At each corner of a hexagonal folding truss for a satellite, three struts meet. Please design the piece that joins them. Measure from its vertical axis and the plane of the hinge pins. The struts leave at 0, 60 and 120°, and each swings from level to 90° down. A strut ends in a tongue 5.8 mm wide, with an eye of 3 mm radius. It turns on a 3 mm m6 pin, 12 mm long, which is 19 mm out and must be held fast in your piece. When level, the strut needs a stop: its hood has an upright face 23 mm out, which begins 7.5 mm above the pin. For launch a cord round the folded truss pushes this corner inward with up to 134 N. Temperatures run from -30 to 60 °C. Twelve a year.

With only 134 N on it, this corner is shaped by its hinges. I mill a flat plate from 7075, with three forks at 60°, each 12 mm wide to match the pins.

A 6 mm slot gives the tongue 0.1 mm at each side and leaves two 3 mm cheeks. The pin holes are reamed to 2.99 mm, so the m6 pins press in. The slots start 14.5 mm out, 1.5 mm behind the eye, and run right through the plate, so the strut can swing down freely.

The forks end at 23 mm and serve as the stop. The plate's top is 9.5 mm above the pins, which gives the hood 2 mm of height to bear on. Its underside is 3.5 mm below them, with 2 mm of metal under each hole. Rounds of 4 mm between the forks suit a stout cutter. All profiles are cut from one side, and only the pin holes need a jig.

CAD program (FreeCAD, mm):

```python
"""Three-way node."""

import math
import FreeCAD as App
import Part
from FreeCAD import Vector

ROOT_R = 19
PIN_FIT = 2.99
NOTCH_R = 1.6
NODE_TOP, NODE_BOTTOM, CROTCH_R = 9.5, -3.5, 4
FORK_W = 12
FORK_GAP = 6
FORK_R = 23
FORK_ROOT = 14.5


def node_arms(ways):
    return [App.Placement(Vector(), App.Rotation(Vector(0, 0, 1), 60 * k)) for k in range(ways)]


ways = 3
arms = node_arms(ways)
height = NODE_TOP - NODE_BOTTOM

# Star outline: neighbouring arms meet in sharp crotches, the back is round
crotch_x = FORK_W / 2 / math.tan(math.radians(30))
points = []
for k, arm in enumerate(arms):
    start_x = crotch_x if k else 0
    points += [
        arm.multVec(Vector(start_x, -FORK_W / 2, NODE_BOTTOM)),
        arm.multVec(Vector(FORK_R, -FORK_W / 2, NODE_BOTTOM)),
        arm.multVec(Vector(FORK_R, FORK_W / 2, NODE_BOTTOM)),
    ]
points.append(arms[-1].multVec(Vector(0, FORK_W / 2, NODE_BOTTOM)))
back = arms[ways // 2].multVec(Vector(-FORK_W / 2, 0, NODE_BOTTOM))
arc = Part.Arc(points[-1], back, points[0]).toShape()
star = Part.Wire(Part.makePolygon(points).Edges + [arc])
node = Part.Face(star).extrude(Vector(0, 0, height))

crotches = [
    e for e in node.Edges
    if e.BoundBox.ZLength > height / 2
    and FORK_W / 2 + 1 < math.hypot(e.CenterOfMass.x, e.CenterOfMass.y) < FORK_R
]
node = node.makeFillet(CROTCH_R, crotches)

notch = Part.makeBox(FORK_R, FORK_GAP, height, Vector(FORK_ROOT, -FORK_GAP / 2, NODE_BOTTOM))
notch = notch.makeFillet(NOTCH_R, [e for e in notch.Edges if e.BoundBox.ZLength > height / 2])
pin = Part.makeCylinder(PIN_FIT / 2, FORK_W, Vector(ROOT_R, FORK_W / 2, 0), Vector(0, -1, 0))

for arm in arms:
    node = node.cut(notch.transformed(arm.toMatrix()))
    node = node.cut(pin.transformed(arm.toMatrix()))

result = node.removeSplitter()
Part.show(result)
```
